A toy tank's thin barrel is dressed as a heavy gun by a shroud in two halves. This is the right half. Distances run forward from the middle of the turret's holding rib, and up from the barrel's axis.

- The rib is up to 1.4 mm thick, with a 12.7 mm half-round seat below the axis. It carries the shroud. Its upper part, about 8 mm wide, comes down with the turret's top and ends flat, 6.35 mm above the axis.
- The barrel, 9.5 mm across, runs through the rib and ends 46.7 mm ahead.
- A muzzle tube of 11.9 mm lies from 44.1 to 64.3 mm, and its 12.6 mm ring from there on.
- The left half has two pegs, 1.7 mm across and 2.2 mm long, at (56.2, −10) and (9.2, 11.2).
- The turret's front opening is 17.6 mm wide at the axis, 8.6 mm wide at 9.3 below and 9.8 mm wide at 16 above. Between these it is 14.8 mm wide at 3.7 below and 12.4 mm at 7.1 below, and 17.4 mm at 4.1 above, 13.8 mm at 6.4 above and 10.4 mm at 8.2 above.
- A hand on the muzzle pushes sideways with 0.7 N before the turret slips.
- It should look like armour with hoses. 100,000 a year.

Splitting the shroud through the barrel's axis lets barrel and muzzle be laid in, and lets the half shell leave a mould without slides. It is ABS with 1.3 mm walls for the most part, cemented to its partner. Sunk panels leave as little as 0.7 mm, over small patches. Solid, the hump over the muzzle would be up to 3.7 mm thick, and the armour up to 3.2 mm: both would sink as they cool, and slow the moulding. So both are hollowed from inside to about 1.3 mm, by up to 2.3 mm in the hump and 1.8 mm behind the armour. Three ribs of about 0.8 mm stay between the hollows: the first backs the muzzle's ring and holds its tube, and the others stand under two of the armour's seams. The shell's front wall holds the ring. The hoses' ribs and the brackets stay solid, up to 3.1 mm thick but at most 4.4 mm wide, and may sink a little. The left half's designer is asked for the same hollows.

The inside follows what it holds: 9.6 mm round for the barrel, 12.1 mm for the muzzle tube and 12.8 mm for its ring.

At the rear the shell narrows to a 12.6 mm neck, with a 15 mm flange behind. The rib sits between flange and body, in a groove of 2.1 mm, so the shroud is trapped once the turret closes. Sideways load is slight, and the neck's 1.5 mm wall is ample.

Two bosses have holes of 1.8 mm, 2.5 mm deep, for the left half's pegs, which line up the seam while the cement sets.

The armour plates, brackets and ribbed hose all rise outward with sloping sides, so they draw with the shell. At the turret they stay inside its opening.

The model, in build123d:

```python
"""Right shroud.

X runs rearward, with the middle of the turret's rib at X = 34.7; Y runs up, with the barrel's axis at Y = 47.6.
The seam lies at Z = 0. The half is drawn toward +Z, and mirrored to -Z at the end.
"""

import math
from build123d import *

DRAFT = 1.0
BORE_Z = 47.6
SHROUD_Y = -29.6
SHROUD_NECK = (33.9, 35.5)
SHROUD_SECTION = [(38.4, 0), (55.2, 0), (55, 4.2), (53.2, 6.2), (51, 7.2), (47.6, 7.4), (44, 7), (40.7, 6), (38.6, 4.1)]
ARMOUR = [(47.7, 6.4), (47.8, 8.5), (51.4, 8.3), (53.7, 6.5), (54.9, 4.1), (52.6, 5.4)]
SHROUD_PLAN = [(-31.4, 45), (-26.8, 37.5), (SHROUD_NECK[0] - 0.5, 37.5), (SHROUD_NECK[0] - 0.5, 57), (-32.6, 57), (-33.3, 51.5)]
SHROUD_PEGS, MUZZLE_D, MUZZLE_TUBE = [(-21.5, 37.6), (25.5, 58.8)], 12.6, 11.9
BARREL_D = 9.5
MUZZLE_END = -9
MUZZLE_HUMP = [(-13, 55.1), (-24, 56.9), (-31.6, 57.5), (-32.4, 55.6)]  # the top of the hump over the muzzle
SIDE_BAY = [(-7.3, 43), (26.5, 43.8), (25.5, 51.4), (-7.3, 50.5)]
MUZZLE_RIBS = (-29.4, -19.7, -11.4)  # behind the muzzle's ring, and under two of the armour's seams


def slope(degrees):
    return math.tan(math.radians(degrees))


def rect(x0, x1, y0, y1):
    return [(x0, y0), (x1, y0), (x1, y1), (x0, y1)]


def grown(corners, by):
    """A polygon with each side moved outward."""
    sense = math.copysign(1, sum(a[0] * b[1] - a[1] * b[0] for a, b in zip(corners, corners[1:] + corners[:1])))
    out = []
    for a, p, b in zip(corners[-1:] + corners[:-1], corners, corners[1:] + corners[:1]):
        u, v = (Vector(p) - Vector(a)).normalized(), (Vector(b) - Vector(p)).normalized()
        k = sense * by / (1 + u.dot(v))
        out.append((p[0] + k * (u.Y + v.Y), p[1] - k * (u.X + v.X)))
    return out


def between(a, b):
    """The solid with flat sides between two polygons in space."""
    faces = [a, b] + [[a[k - 1], a[k], b[k], b[k - 1]] for k in range(len(a))]
    return Solid(Shell([Face(Wire.make_polygon(f)) for f in faces]))


def pad(outline, z0, z1, by=0, draft=DRAFT):
    """A drafted pad or pocket: the outline lies at z0, and it narrows toward z1."""
    end = by - abs(z1 - z0) * slope(draft)
    return between([(*p, z0) for p in grown(outline, by)], [(*p, z1) for p in grown(outline, end)])


def posts(places, d, z0, z1, draft=0.6):
    """Round bosses or holes, d across at z0, narrowing toward z1."""
    planes = [Plane((*p, z0), z_dir=(0, 0, z1 - z0)) for p in places]
    high = abs(z1 - z0)
    return [Solid.make_cone(d / 2, d / 2 - high * slope(draft), high, p) if draft else Solid.make_cylinder(d / 2, high, p) for p in planes]


def bores(places, d, z0, z1):
    """Pin holes and seats, without draft."""
    return posts(places, d, z0, z1, 0)


def across(side, x0, x1, root, lean=DRAFT):
    """A side view (y, z) drawn out from x0 to x1; its ends lean in from the height root."""
    k = slope(lean) * math.copysign(1, sum(z - root for _, z in side))
    return between([(x0 + k * (z - root), y, z) for y, z in side], [(x1 - k * (z - root), y, z) for y, z in side])


def rod(d, start, end):
    way = Vector(end) - Vector(start)
    return Solid.make_cylinder(d / 2, way.length, Plane(start, z_dir=way))


def listed(things):
    return [s for t in things for s in (listed(t) if isinstance(t, (list, tuple)) else t.solids())]


def join(*solids):
    add(listed(solids))


def cut(*solids):
    add(listed(solids), mode=Mode.SUBTRACT)


def lengthwise(section, x0, x1):
    """A section (Y, Z) of the shroud, drawn out along its X, with draft on both ends."""
    return across(section, x0, x1, 0)


def shroud_body(inset=0):
    """The shroud with its lug and rear hump, or the room inside them."""
    section = [(y, z if z0 else -1.0 * bool(inset)) for (y, z), (_, z0) in zip(grown(SHROUD_SECTION, -inset), SHROUD_SECTION)]
    plan = [(max(x, SHROUD_Y) if inset else x, y) for x, y in SHROUD_PLAN]
    parts = [lengthwise(section, -35, 40) & pad(plan, -1, 6.6 - inset if inset else 9, -inset)]
    for outline, high, draft in (([(-26.7, 43), (-26.7, 38.4), (-24, 34.8), (-17, 34.8), (-12.6, 38.4), (-12.6, 43)], 4.1, 2), ([(19.3, 52), (32.5, 52), (32.5, 63.4), (22, 62.8), (19.3, 56.5)], 4.6, 4)):
        parts.append(pad(outline, -1.0 * bool(inset), high - inset, -inset, draft))
    return parts


def shroud_inside(wall=1.3):
    """The room behind the wall, the barrel's way and the muzzle's seat."""
    return [*shroud_body(wall), rod(BARREL_D + 0.1, (-40, BORE_Z, 0), (40, BORE_Z, 0)), rod(MUZZLE_D + 0.2, (-40, BORE_Z, 0), (SHROUD_Y, BORE_Z, 0)), rod(MUZZLE_TUBE + 0.2, (-40, BORE_Z, 0), (MUZZLE_END + 0.2, BORE_Z, 0))]


def shroud_hollows(wall=1.3):
    """The rooms behind the armour and in the muzzle's hump, which would sink if they were solid. They open toward the seam, and leave ribs for the muzzle and a wall round the side bay."""
    armour = lengthwise(grown([(47.7, -3), *ARMOUR[1:5], (55.2, -3)], -wall), -35, 30 - wall) & pad(SHROUD_PLAN, -1, 9, -wall)
    hump = pad([(-32.4, 50), (-13, 50), *MUZZLE_HUMP], -1, 4.4 - wall, 0.1 - wall, 6)
    kept = [pad(rect(x - 0.45, x + 0.45, 45, 60), 9, -2, draft=0.55) for x in MUZZLE_RIBS] + [pad(SIDE_BAY, 9, 5, wall, 8)]
    return [s.cut(*kept) for s in listed([armour, hump])]


def hump_panel():
    """The sunk panel in the front of the rear hump."""
    return pad([(18.6, 57.6), (20.3, 57.6), (21.9, 61.3), (20.2, 61.3)], 0, 3.2, draft=2)


def shroud_half():
    neck = lambda d, x0, x1: rod(d, (x0, BORE_Z, 0), (x1, BORE_Z, 0)) & pad(rect(-50, 50, 30, 60), 0, 12, draft=0)
    join(shroud_body(), neck(12.6, SHROUD_NECK[0] - 1, SHROUD_NECK[1]), neck(15, SHROUD_NECK[1], SHROUD_NECK[1] + 1.5))
    join(lengthwise(ARMOUR, -35, 30) & pad(SHROUD_PLAN, -1, 9), pad([(-32.4, 53), (-13, 53), *MUZZLE_HUMP], 0, 4.4, draft=6))  # armour, and the hump behind the muzzle
    # armour seams, panels, and the bay with its brackets
    seam = [(47.6, 9), (47.6, 8.1), (51.2, 7.9), (53.4, 6.2), (55, 6.2), (55, 9)]
    cut([lengthwise(seam, x - 0.4, x + 0.4) for x in (-28, -19.7, -11.4)], lengthwise([(53.9, 7), (54, 5.2), (54.5, 4.8), (54.9, 7)], -31, 26))
    cut(pad(SIDE_BAY, 9, 6.55, draft=8), [pad(rect(x, x + 5, 41.3, 43.9), 8, 6, draft=10) for x in (-27, -21.3)])
    cut(lengthwise([(51.9, 9), (52, 7.45), (52.7, 6.9), (52.8, 9)], -10, 27), pad([(-27.5, 37.6), (-26.3, 37.7), (-26.3, 38.3), (-27.5, 38.4)], 5, 0, draft=0.6))  # the armour's long groove, and the line across the chin
    cut(hump_panel(), [pad(o, 5, 4.15, draft=10) for o in (rect(24, 30.6, 61, 61.9), rect(25.8, 26.8, 57.6, 60.2), rect(29, 30, 56.6, 59.6))])  # and the slots in the hump's side
    brackets = (1.2, 9.8, 18.4)
    join([pad(rect(x, x + 4.4, 46, 50.2), 6, 7.6, draft=5) for x in brackets], [pad([(x - 1.4, 42.8), (x + 1.8, 42.8), (x + 3.2, 46.4), (x, 46.4)], 6, 7.9, draft=5) for x in brackets])
    ribs = [rect(-29.3 + 1.55 * k, -28.4 + 1.55 * k, 44.5, 47.3) for k in range(14)] + [rect(-6.6 + 1.55 * k, -5.7 + 1.55 * k, 43.2, 49.4) for k in range(4)]
    join([pad(r, 6.2, 8.2, 0.1, 3) for r in ribs])  # ribbed hose
    cut(shroud_inside())
    cut(shroud_hollows())
    join(posts(SHROUD_PEGS, 3.8, 3.4, 0))


with BuildPart() as shroud:
    shroud_half()
    cut(bores(SHROUD_PEGS, 1.8, 0, 2.5))
    mirror(about=Plane.XY, mode=Mode.REPLACE)

result = shroud.part
```
